Rain and drifting spray must stay out of a drone's battery, whose lid has three open slots of 40 × 216 mm, 58 mm apart. The seal lies between that lid, 220 × 259 mm, and the upper edges of the case. Measured from the middle, M4 screws clamp the lid at (±100, ±114). Other M4 screws, at (±99, ±83), have heads 7.6 mm across and 2.2 mm high that stick out below the lid, and there are clearance holes for them in the case. The lid comes off only for repair. With four batteries on each of 20 drones, the yearly need is 80.

A frame-shaped gasket would seal the rim and leave the slots open. The seal is therefore a full sheet with the lid's outline, which closes rim and slots together. It is glued all over to the lid's underside: loose, it would let water standing in the slots creep 17 mm between the two to the 8.5 mm holes, and through them into the case.

The sheet can't close the rim's corners. There the case's upper edges end 4.5 mm apart, and flat rubber bridges that notch without filling it. Non-sag sealant therefore fills all four notches, flush with the edges and 6 mm deep, as the case is open that far down at each corner. It cures before the lid goes on, so that the lid still comes off.

EPDM stands sun, rain and most water-based sprays. It is cut flat from 1 mm sheet, thick enough to take up small steps between the case's edges and thin enough that four corner screws can press it down. At 80 a year a moulded seal with a lip would not repay its tool.

The clamping screws pass through 4.5 mm holes. The other four holes are 8.5 mm, so the screw heads drop through and don't hold the lid off the rubber. But no rubber then seals these screws, and water that seeps past one through the lid would drip into the case. So the four heads are set in sealant as they are screwed in, and what squeezes out is wiped off before the seal is glued on. This sealant is free of silicone, a smear of which would spoil the glue's hold. The model shows the bare sheet; comments in the program call for the glue and the sealant.

CAD program (CadQuery, mm):

```python
"""Lid seal."""

import cadquery as cq

CLEAR = {3: 3.4, 4: 4.5, 5: 5.5, 6: 6.6, 8: 8.5, 10: 10.5}
PACK_L = 224
PACK_W = 259
SEAL_T = 1
LID_SCREW_Y = 114
CASE_SCREW_X = PACK_L / 2 - 12
HANDLE_X = 99
HANDLE_Y = 83


def corners(x, y):
    return [(a, b) for a in (-x, x) for b in (-y, y)]


LID_SCREWS = corners(CASE_SCREW_X, LID_SCREW_Y)

seal = (
    cq.Workplane("XY")
    .rect(PACK_L - 4, PACK_W)
    .extrude(SEAL_T)  # glued to the lid; sealant fills the notches in the case's corners
    .edges("|Z")
    .fillet(3)
    .faces(">Z")
    .workplane(origin=(0, 0, SEAL_T))
    .pushPoints(corners(HANDLE_X, HANDLE_Y))
    .hole(CLEAR[8])  # round screw heads that are set in sealant
    .pushPoints(LID_SCREWS)
    .hole(CLEAR[4])
)

result = seal
```
